Behind a switch's front panel I want one piece that shows the switch's position and blocks the wrong handle socket. The datum is the rotor shaft's axis, seen from the front.

The shaft's nose is 16 mm across with two flats 9 mm apart, and has an M6 thread in its end. The flats run back to a shoulder 3 mm behind the panel. When closed, they lie level, one above the axis and one below, and the switch's contacts stand upright. From closed it turns 60° clockwise to open and 60° more to earthed. Two 25 mm operating shafts stand 108 mm away, at 60° above and 60° below the line to the right. The handle slips over either. Block the lower one when closed, the upper one when earthed, and neither when open.

There is 4 mm between the panel and the operating shafts. Lock barrels start 122 mm out. The panel has a 44 mm window at the centre. Indoors, 900 a year.

Working back from the three positions gives two arms. With the switch closed, one points 60° below the right-hand line, over the lower shaft, and the other straight left. After 120° clockwise, the left arm has come over the upper shaft. Halfway, both are clear.

The plate is 2 mm DC01, laser-cut, in the middle of the 4 mm space. If someone pushes the handle against it, the shaft 1 mm behind takes the load.

The arms are 30 mm wide and end 115.5 mm out. That is past the shafts' centres, so the handle can't go on, yet clear of the lock barrels. The 52 mm hub fills the panel's window. Two slots in line show how the contacts lie, dark on white paint. A bore with flats 9.1 mm apart lines it up with the shaft.

The shaft's two flats are alike, so the plate could still go on half a turn wrong, and both operating shafts would be free when closed and when earthed. It could also go on back to front, and the lower one would be free when closed. Either way the handle could put live parts to earth. A look with the switch open isn't enough: back to front, the plate can leave both shafts free then, just as it should.

So each time the plate has been fitted, and before the switch goes live, the switch must be closed, and the plate seen to cover the lower operating shaft and leave the upper one free. Every wrong fit leaves the lower one free. Should the rotor shaft itself be built in half a turn wrong, the plate can still be fitted right, as the two flats are alike. If the plate covers both operating shafts with the switch open, so that the handle can't close it, the plate is half a turn wrong and must be turned round first.

The bore must be plugged while the plate is painted. Some 0.07 mm of paint a side would leave 8.96 mm between its flats, too little for the shaft's 9 mm.

CAD program (build123d, mm):

```python
"""Position shutter."""

import math
from build123d import *

SWITCH_STEP = 60
GEAR_MODULE = 3
PINION_TEETH = 24
WHEEL_TEETH = 48
DRIVE_ANGLE = 60
SMALL_BUSH = (20, 16)
SHUTTER_YS = (1, 3)
SHUTTER_HUB = 52
SHUTTER_W = 30
SHUTTER_FLATS = 9
CUT = Mode.SUBTRACT
CENTRE = [(0, 0)]
WAY = {"X": Vector(1, 0, 0), "Y": Vector(0, 1, 0), "Z": Vector(0, 0, 1)}


def grid(us, vs):
    return [(u, v) for u in us for v in vs]


def polar(radius, angle):
    return radius * math.cos(math.radians(angle)), radius * math.sin(math.radians(angle))


def across(axis, at):
    return {"X": Plane.YZ.offset(at), "Y": Plane.XZ.offset(-at), "Z": Plane.XY.offset(at)}[axis]


def pad(sketch, axis, start, end, mode=Mode.ADD):
    """Extrudes a sketch along an axis."""
    extrude(across(axis, min(start, end)) * sketch, amount=abs(end - start), dir=WAY[axis], mode=mode)


def wide(size, middle=0):
    return middle - size / 2, middle + size / 2


def circles(d, places=CENTRE):
    with BuildSketch() as sketch:
        with Locations(*places):
            Circle(d / 2)
    return sketch.sketch


def rectangles(w, h, places=CENTRE, r=0):
    with BuildSketch() as sketch:
        with Locations(*places):
            RectangleRounded(w, h, r) if r else Rectangle(w, h)
    return sketch.sketch


DRIVE_X, DRIVE_Z = polar(GEAR_MODULE * (PINION_TEETH + WHEEL_TEETH) / 2, DRIVE_ANGLE)

with BuildSketch() as shape:
    Circle(SHUTTER_HUB / 2)
    for angle in (-DRIVE_ANGLE, DRIVE_ANGLE + 2 * SWITCH_STEP):
        reach = polar(math.hypot(DRIVE_X, DRIVE_Z) - SHUTTER_W / 4, angle)
        SlotCenterPoint(Vector(reach) / 2, reach, SHUTTER_W)
    with Locations((0, -17), (0, 17)):  # these lie as the switch's contacts do
        Rectangle(5, 10, mode=CUT)
with BuildPart() as plate:
    pad(shape.sketch, "Y", *SHUTTER_YS)
    pad(circles(SMALL_BUSH[1] + 0.1) - rectangles(20, 10, grid([0], wide(SHUTTER_FLATS + 10.1))), "Y", *SHUTTER_YS, CUT)

result = plate.part
```
